A folded steel beam, open below, carries the three poles of an outdoor 126 kV circuit breaker on two legs; this piece fills the beam's mouth over each leg and takes up the leg's bolts. From the joint's centre, the beam's 4 mm lips end 170 mm to either side, the leg's head plate (230 mm along the beam, 380 across) bears from below with four M16 bolts at ±70 along and ±130 across, 1 mm bottom covers end 118 mm away along the beam, an 8 mm rib stands across the middle on top, and a copper earthing angle 80 mm wide must lie on the head plate itself, from 4 to 52 mm along, and rise against the rib. Pulls on the lines tip each joint across the beam with 3 × 1250 N × 3.255 m / 2 = 6.1 kN·m, in rain and frost; 600 are needed a year.

The leg's bolts need solid steel where the beam has only an open mouth. I cut a flat plate, 250 × 340 × 10 mm, by laser from S355, weld it between the lips and have it galvanised with the beam. Its underside is flush with theirs, so the head plate bears on both.

If the rib gave no help, each lip would hold 6.1/0.34 = 18 kN, 40 mm outside the bolts. That is 720 N·m on a net section of 214 × 10 mm, or about 200 MPa. S355 yields at 1.75 times that, S235 at less than 1.2.

The length of 250 mm lets each bottom cover lap the plate by 7 mm. Holes of 18 mm give the M16 bolts room to find both weldments. The round hole of 140 mm lets the earthing angle down onto the head plate: the angle's far corner lies 66 mm from the centre, so it clears the edge by 4 mm.

CAD program (FreeCAD, mm):

```python
"""Cross plate."""

import FreeCAD as App
import Part
from FreeCAD import Vector


def grid(xs, ys):
    return [(x, y) for x in xs for y in ys]


HEAD_HOLES = grid((-70, 70), (-130, 130))
BEAM_DEPTH = 400
BEAM_LIP = 30
BEAM_MOUTH = BEAM_DEPTH - 2 * BEAM_LIP
CROSS_T = 10
CROSS_WIDTH = 250

plate = Part.makeBox(CROSS_WIDTH, BEAM_MOUTH, CROSS_T,
                     Vector(-CROSS_WIDTH / 2, -BEAM_MOUTH / 2, 0))
bores = [Part.makeCylinder(18 / 2, CROSS_T, Vector(x, y, 0)) for x, y in HEAD_HOLES]
bores.append(Part.makeCylinder(140 / 2, CROSS_T))
plate = plate.cut(bores)

result = plate
Part.show(result)
```
